The drive that swings a robot hand's thumb needs a holder in the palm's frame. Datum: the centre of the swing axis, with x along that axis and z out of the palm.

The drive's plug is 14 mm wide in x. Its front is flat at y −5, its back a half round of radius 7 about y 2.6, and its end lies at z −15.8. Its motor, 12 mm across and centred at y 2.6, goes on to z −18.3 and must touch nothing. A board 8.7 mm wide lies on the plug's front out to y −5.4, and a flat cable 4 mm wide runs over it, out to y −5.7, and on past the motor. The plug has M1.6 threads in both sides, at y −2, z −11.2 and −14.4.

The frame's plate has its face at z −10.6 and is 2.5 mm thick. Its window spans x ±8.45 and y −8.45 to 11.05, with M2 threads at x ±11.4, y 2.8. A circuit board lies behind it at z −19.1.

The drive gives 0.67 N m at the peak, about x, and a knock 2.45 N m. We build 500 a year, indoors and dry.

A short sleeve through the frame's window, hung on two ears, carries the plug and comes out again with two screws. I mill it from 7075: at 500 a year a die wouldn't pay, and walls of 1.4 mm have to hold countersunk screw heads.

The sleeve is 16.8 × 19.4 mm, 0.05 mm a side smaller than the window, which locates it. It runs from z −8.6 to −18.3 and so stays 0.8 mm off the circuit board. The plug stands on a ledge at z −15.8. Below that I bore 12.3 mm, and the motor hangs free. A channel in front leaves room for the board.

Four M1.6 screws, two a side, take the drive's torque as a couple. The ears are 1.8 mm thick and 6 mm wide, so from screw to edge there are 3 mm. The peak torque pulls 0.67 / (2 × 0.003) = 110 N on each M2 screw. A knock pulls 410 N, if the window takes none of it; an M2 bears over 1,000 N.

The part in CadQuery (millimetres):

```python
"""Thumb bracket. Holds the swing drive in the frame's window; drawn about that drive."""

import cadquery as cq

FAR = 60
FINGER_Y = 1.5
SWING_AT = (15.9, -3.2, 39)  # the thumb's swing axis
M16_FREE = 1.8
M2_FREE = 2.2
M16_HEAD = 2.8
MOTOR_Y = 2.6
MOTOR_BACK = -18.3
MOTOR_ROOM_D, MOTOR_GAP = 12.3, 0.2  # in each socket, under the ledge that the plug stands on
FIT = 0.03  # a side, where a plug slides in or glue lies
PLUG_W, PLUG_FRONT, PLUG_END = 14, -5, -15.8
PLUG_SCREW_X = 8.15
PLUG_SCREW_Y = -2
PLUG_SCREW_Z = (-11.2, -14.4)
CORE_X = 8.4
FLANK_R = 4
CHANNEL_W, CHANNEL_SIDE, CHANNEL_FLAT, CHANNEL_Y, CHANNEL_R, WEB_SLOT_Y = 12, -5.3, 5.8, -7.1, 1.6, -1  # room for the board and its flat cable
FRAME_BACK = FINGER_Y + CORE_X
FRAME_T = 2.5
SOCKET_MOUTH = 8.6
BRACKET_SIDES, EAR_Z, EAR_Y, EAR_W, EAR_T = (-11, 8.4), 11.4, 2.8, 6, 1.8


def sunk_hole(free, head, depth, above):
    """A countersunk hole under x = 0, cleared above it."""
    return (
        cq.Workplane("XY")
        .polyline([(-depth, 0), (-depth, free / 2), ((free - head) / 2, free / 2), (0, head / 2), (above, head / 2), (above, 0)])
        .close()
        .revolve(360, (0, 0, 0), (1, 0, 0))
    )


MOTOR_FLOOR = MOTOR_BACK - MOTOR_GAP


def drive_socket():
    """The plug stands on a ledge; under that the motor and the cable have room down to the height MOTOR_FLOOR, which here lies past the sleeve's open end."""
    half = PLUG_W / 2 + FIT
    plug = (
        cq.Workplane("XY", origin=(0, 0, PLUG_END))
        .moveTo(half, MOTOR_Y)
        .lineTo(half, PLUG_FRONT - FIT)
        .lineTo(-half, PLUG_FRONT - FIT)
        .lineTo(-half, MOTOR_Y)
        .threePointArc((0, MOTOR_Y + half), (half, MOTOR_Y))
        .close()
        .extrude(FAR)
        .edges("|Z and <Y")
        .fillet(CHANNEL_R)
    )
    channel = (
        cq.Workplane("XY", origin=(0, 0, MOTOR_FLOOR))
        .polyline([
            (CHANNEL_FLAT / 2, CHANNEL_Y),
            (CHANNEL_W / 2, CHANNEL_SIDE),
            (CHANNEL_W / 2, WEB_SLOT_Y),
            (-CHANNEL_W / 2, WEB_SLOT_Y),
            (-CHANNEL_W / 2, CHANNEL_SIDE),
            (-CHANNEL_FLAT / 2, CHANNEL_Y),
        ])
        .close()
        .extrude(FAR)
        .edges("|Z and <Y")
        .fillet(FLANK_R)
        .edges("|Z and (<X or >X)")
        .fillet(CHANNEL_R)
    )
    motor = (
        cq.Workplane("XY", origin=(0, MOTOR_Y, MOTOR_FLOOR))
        .circle(MOTOR_ROOM_D / 2)
        .extrude(PLUG_END - MOTOR_FLOOR)
    )
    return plug.union(channel).union(motor)


BRACKET_FACE = SWING_AT[1] - (FRAME_BACK - FRAME_T)  # where the bracket's ears bear on the frame, in the drive's z

low, high = BRACKET_SIDES
sleeve = (
    cq.Workplane("XY", origin=(0, -(low + high) / 2, MOTOR_BACK))
    .rect(2 * CORE_X, high - low)
    .extrude(-SOCKET_MOUTH - MOTOR_BACK)
    .edges("|Z")
    .fillet(2)
)
ears = (
    cq.Workplane("XY", origin=(0, EAR_Y, BRACKET_FACE))
    .slot2D(2 * EAR_Z + EAR_W, EAR_W)
    .pushPoints([(-EAR_Z, 0), (EAR_Z, 0)])
    .circle(M2_FREE / 2)
    .extrude(EAR_T)
)
bracket = sleeve.union(ears).cut(drive_socket())

for z in PLUG_SCREW_Z:
    hole = sunk_hole(M16_FREE, M16_HEAD, 2, 0.4).translate((PLUG_SCREW_X, PLUG_SCREW_Y, z))
    bracket = bracket.cut(hole).cut(hole.mirror("YZ"))

result = bracket
```
